Side disc of a toothed belt wheel; one goes on each face of the wheel's core to keep the belt on. An aircraft has two such wheels, so 120 discs a year.
- Core: 62.3 mm over its teeth and 7 mm wide. The belt is 6 mm wide and its back stands 1.2 mm above the teeth.
- The pinion, 20.2 mm across, turns 49.5 mm from the wheel's axis and must not be touched.
- M3 screws on a 24 mm circle, 120° apart, clamp disc and core together. In one of the wheels a 4.98 mm shaft passes through the middle.
- The core has a 7.5 mm hole at radius 23 mm, 153°, and an 11 x 6 mm slot, its length along the radius, at radius 21 mm, 108°, to be left open. Both angles run anticlockwise from one of the screws.
- Only the belt's light side push acts on the rim.

The disc only guides, so 1 mm of phenolic laminate will do, routed flat.

The belt's back runs at 32.3 mm radius. A disc of 68.5 mm stands 1.9 mm above it, yet stays 5 mm clear of the pinion. It is still low enough for an endless belt to be worked over the edge.

The middle has a 5.1 mm hole for the shaft. Six 3.2 mm holes lie on the screw circle, of which three are used.

Three quarters of the face have windows between 15 and 26.5 mm radius, parted by 6 mm spokes, to save weight. The last quarter stays whole but for the core's round hole and slot. Outside the windows a rim almost 8 mm wide guides the belt.

CAD program (FreeCAD, mm):

```python
"""Wheel flange."""

import math
import FreeCAD as App
import Part
from FreeCAD import Vector

M3_CLEAR = 3.2
WHEEL_D = 68.5
FLANGE_T = 1
WHEEL_HUB_R, WHEEL_RIM_R, WHEEL_SPOKE, WHEEL_PCD = 15, 26.5, 6, 24
WHEEL_EYE_R = 23
WHEEL_EYE_ANGLE = 153
WHEEL_EYE_D = 7.5
WHEEL_SLOT_R, WHEEL_SLOT_ANGLE, WHEEL_SLOT = 21, 108, (11, 6)
AXLE_D = 5


def polar(r, angle):
    return Vector(r * math.cos(math.radians(angle)), r * math.sin(math.radians(angle)), 0)


def ring(d, bore):
    return Part.makeCylinder(d / 2, FLANGE_T).cut(Part.makeCylinder(bore / 2, FLANGE_T))


def slot(length, width):
    x, r = (length - width) / 2, width / 2
    wire = Part.Wire([
        Part.LineSegment(Vector(-x, -r, 0), Vector(x, -r, 0)).toShape(),
        Part.Arc(Vector(x, -r, 0), Vector(x + r, 0, 0), Vector(x, r, 0)).toShape(),
        Part.LineSegment(Vector(x, r, 0), Vector(-x, r, 0)).toShape(),
        Part.Arc(Vector(-x, r, 0), Vector(-x - r, 0, 0), Vector(-x, -r, 0)).toShape(),
    ])
    return Part.Face(wire).extrude(Vector(0, 0, FLANGE_T))


def wheel_holes():
    quadrant = Part.makeBox(WHEEL_D, WHEEL_D, FLANGE_T, Vector(WHEEL_SPOKE / 2, WHEEL_SPOKE / 2, 0))
    window = ring(2 * WHEEL_RIM_R, 2 * WHEEL_HUB_R).common(quadrant).Solids[0]
    corners = [e for e in window.Edges if e.BoundBox.ZLength > FLANGE_T / 2]
    window = window.makeFillet(3.5, corners)

    # three windows; the slot and the eye take the fourth quadrant
    holes = [window.rotated(Vector(0, 0, 0), Vector(0, 0, 1), a) for a in (0, 180, 270)]
    holes.append(slot(*WHEEL_SLOT).transformed(App.Placement(
        polar(WHEEL_SLOT_R, WHEEL_SLOT_ANGLE),
        App.Rotation(Vector(0, 0, 1), WHEEL_SLOT_ANGLE)).toMatrix()))
    holes.append(Part.makeCylinder(WHEEL_EYE_D / 2, FLANGE_T, polar(WHEEL_EYE_R, WHEEL_EYE_ANGLE)))
    for i in range(6):
        holes.append(Part.makeCylinder(M3_CLEAR / 2, FLANGE_T, polar(WHEEL_PCD / 2, i * 60)))
    holes.append(Part.makeCylinder(AXLE_D / 2 + 0.05, FLANGE_T))
    return holes


result = Part.makeCylinder(WHEEL_D / 2, FLANGE_T).cut(wheel_holes())
Part.show(result)
```
